At the rear of a twelve-tooth stator, one part must hold the coils' end turns, carry 24 solder pins for the wire ends and support the circuit board that joins them. Heights count from the stator's coated end face. The teeth are 3.0 mm wide, with winding space from 11.0 to 15.8 mm radius and end turns 1.9 mm high. Three 1.0 mm holes lie at 16.5 mm radius, at 0°, 150° and 210°. The pins, 0.6 x 4.2 mm, stand 10.15 mm out along each tooth and 1 mm either side of its middle. Each takes three turns of 0.212 mm wire under the board. The board is 1 mm thick and 33.4 mm across. It lies at 3.9 mm, with 1.1 mm notches ending round 16.42 mm radius at the same three angles. The 19.4 mm rotor stops 0.25 mm short of the datum. The housing bore narrows from 34.8 mm to 34.4 mm at the board. Expect 110 °C, 325 V and 20,000 parts a year.

Pushing 24 pins into finished holes would be slow and loose, so I mould the part round them in flame-retardant, glass-filled PBT. Each pin is held over 1.6 mm, and plastic fills its waist as an anchor.

The coil beds are 0.8 mm thick between flanges 2.9 mm high. The rotor ends before this part, so the inner flange can grow inward to an 18.6 mm bore. That leaves at least 0.53 mm of plastic on both sides of each pin. A conical relief over the first 0.6 mm keeps the flange away from the rotor's end.

Twelve seats rise 1 mm above the outer flange and carry the board. Three turns of wire take 0.64 mm, so they fit beneath it, and the board stays 1.2 mm off the end turns. Three pegs on the seats enter the board's notches. Three more underneath, 0.95 mm thick, locate the ring on the stator.

Straight walls up to 2.9 mm deep would drag in the mould, since glass-filled PBT needs about 0.5° to come out cleanly. So the flange, slot and seat walls lean by 0.5°, which takes at most 0.03 mm off a face, and the pegs taper by 3°. The outer wall gains its draft at the foot, which is 34.05 mm across. Its top stays at 34 mm, so the seats' corners don't overhang it.

The part in CadQuery (millimetres):

```python
"""Terminal insulator. The rear coil former, moulded round the terminal pins, with seats and pegs for the winding board."""

import math
import cadquery as cq

DRAFT, CORE_DRAFT, WALL_DRAFT = 1, 3, 0.5  # degrees; the pegs taper by CORE_DRAFT, the flange, slot and seat walls by WALL_DRAFT
TEETH = 12
STATOR_BORE = 20
TOOTH_W, SHOE_BACK, YOKE_FACE, SLOT_MOUTH, SLOT_R = 2.6, 10.8, 16, 1.4, 0.4
STACK_HOLE_R = 16.5
PEG_ANGLES = (0, 150, 210)
COAT_T = 0.2
INSULATOR_D, INSULATOR_BORE, INSULATOR_T, INSULATOR_H = 34, 20.2, 0.8, 2.9
PEG_D, PEG_L = 0.95, 1.4
POST_BORE, POST_LIFT = 18.6, 0.6  # behind the rotor the inner flanges thicken into posts for the terminal pins
TERMINAL_X, TERMINAL_Y, TERMINAL_D, TERMINAL_WAIST = 10.15, 1, 0.6, 0.4
TERMINAL_DEPTH = 1.6
TERMINAL_L = 4.2
BOARD_LIFT, BOARD_SEAT_X, BOARD_SEAT = 1, 16.42, (1.05, 2.4)  # twelve seats hold the board 1.2 off the end turns
BOARD_PEG_D = 1
BOARD_PEG_H = 1.2
TOOTH_ANGLES = [k * 360 / TEETH for k in range(TEETH)]


def polar(r, angle):
    return (r * math.cos(math.radians(angle)), r * math.sin(math.radians(angle)))


def swung(point, angle):
    """A point of the plane, turned about the origin."""
    c, s = polar(1, angle)
    return (point[0] * c - point[1] * s, point[0] * s + point[1] * c)


def lean(depth, angle=DRAFT):
    return depth * math.tan(math.radians(angle))


STACK_POINTS = [polar(STACK_HOLE_R, a) for a in PEG_ANGLES]
TERMINAL_POINTS = [swung((TERMINAL_X, side * TERMINAL_Y), a) for a in TOOTH_ANGLES for side in (-1, 1)]


def outline(corners, z=0):
    """A closed outline through (x, y, corner radius), at height z."""
    face = cq.Face.makeFromWires(cq.Wire.makePolygon([cq.Vector(x, y, 0) for x, y, _ in corners], close=True))
    for x, y, bend in corners:
        if bend:
            corner = min(face.Vertices(), key=lambda v: math.hypot(v.X - x, v.Y - y))
            face = face.fillet2D(bend, [corner])
    return face.outerWire().moved(cq.Location(cq.Vector(0, 0, z)))


def slot_corners(coat=0):
    """One stator slot on the +x axis, from the lip of one tooth round to the lip of the next, inside a coat this thick."""
    half = 180 / TEETH
    shoe, yoke, flank, r = SHOE_BACK + coat, YOKE_FACE - coat, TOOTH_W / 2 + coat, SLOT_R - coat
    lip = lean(shoe, half) - (SLOT_MOUTH / 2 - coat) / polar(1, half)[0]
    side = [(*swung(p, -half), bend) for p, bend in (((shoe, lip), 0), ((shoe, flank), r), ((yoke, flank), r))]
    return side + [(yoke / polar(1, half)[0], 0, r)] + [(x, -y, bend) for x, y, bend in reversed(side)]


def slot_punch_corners(coat=0):
    """The slot with its mouth, which runs out into the bore."""
    inside, mouth = STATOR_BORE / 2 - 1, SLOT_MOUTH / 2 - coat
    return [(inside, -mouth, 0), *slot_corners(coat), (inside, mouth, 0)]


def toothed_ring(outer_d, bore, coat=0):
    """As high as the flanges, with draft on every wall; the outside has its size at the top, where the seats stand."""
    flare = lean(INSULATOR_H, WALL_DRAFT)
    slot = cq.Solid.makeLoft(
        [outline(slot_punch_corners(coat)), outline(slot_punch_corners(coat - flare), INSULATOR_H)], True
    )
    slots = cq.Workplane("XY").polarArray(0, 180 / TEETH, 360, TEETH).eachpoint(lambda loc: slot.moved(loc))
    return (
        cq.Workplane("XZ")
        .polyline([
            (bore / 2, 0),
            (outer_d / 2 + flare, 0),
            (outer_d / 2, INSULATOR_H),
            (bore / 2 + flare, INSULATOR_H),
        ])
        .close()
        .revolve(360, (0, 0, 0), (0, 1, 0))
        .cut(slots)
    )


def coil_former(bore):
    """A bed for each coil's end between an inner and an outer flange, and pegs that enter the stack."""
    beds = (
        cq.Workplane("XY", origin=(0, 0, INSULATOR_T))
        .polarArray((SHOE_BACK + YOKE_FACE) / 2, 0, 360, TEETH)
        .rect(YOKE_FACE - SHOE_BACK - 2 * COAT_T, TOOTH_W + 2 * SLOT_R)
        .extrude(INSULATOR_H, taper=-WALL_DRAFT)
    )
    peg = cq.Solid.makeCone(
        PEG_D / 2, PEG_D / 2 - lean(PEG_L, CORE_DRAFT), PEG_L, cq.Vector(0, 0, 0), cq.Vector(0, 0, -1)
    )
    pegs = cq.Workplane("XY").pushPoints(STACK_POINTS).eachpoint(lambda loc: peg.moved(loc))
    return toothed_ring(INSULATOR_D, bore, COAT_T).cut(beds).union(pegs)


def make_terminal_pin():
    """Its waist anchors it in the moulding."""
    waist = (
        cq.Workplane("XY", origin=(0, 0, TERMINAL_DEPTH / 3))
        .circle(TERMINAL_D)
        .circle(TERMINAL_WAIST / 2)
        .extrude(TERMINAL_DEPTH / 3)
    )
    return (
        cq.Workplane("XY")
        .circle(TERMINAL_D / 2)
        .extrude(TERMINAL_L)
        .faces(">Z")
        .edges()
        .chamfer(TERMINAL_D / 4)
        .cut(waist)
    )


TERMINAL_PLACES = [(x, -y, INSULATOR_H - TERMINAL_DEPTH) for x, y in TERMINAL_POINTS]

former, pin = coil_former(POST_BORE), make_terminal_pin().solids().val()
lead_in = cq.Workplane(obj=cq.Solid.makeCone(INSULATOR_BORE / 2, POST_BORE / 2, POST_LIFT))
seats = (
    cq.Workplane("XY", origin=(0, 0, INSULATOR_H))
    .polarArray(BOARD_SEAT_X, 0, 360, TEETH)
    .rect(*BOARD_SEAT)
    .extrude(BOARD_LIFT, taper=WALL_DRAFT)
)
board_peg = cq.Solid.makeCone(BOARD_PEG_D / 2, BOARD_PEG_D / 2 - lean(BOARD_PEG_H, CORE_DRAFT), BOARD_PEG_H)
board_pegs = (
    cq.Workplane("XY")
    .pushPoints([(*polar(BOARD_SEAT_X, a), INSULATOR_H + BOARD_LIFT) for a in PEG_ANGLES])
    .eachpoint(lambda loc: board_peg.moved(loc))
)
pins = cq.Workplane("XY").pushPoints(TERMINAL_PLACES).eachpoint(lambda loc: pin.moved(loc))

result = former.cut(lead_in).union(seats).union(board_pegs).cut(pins)
```
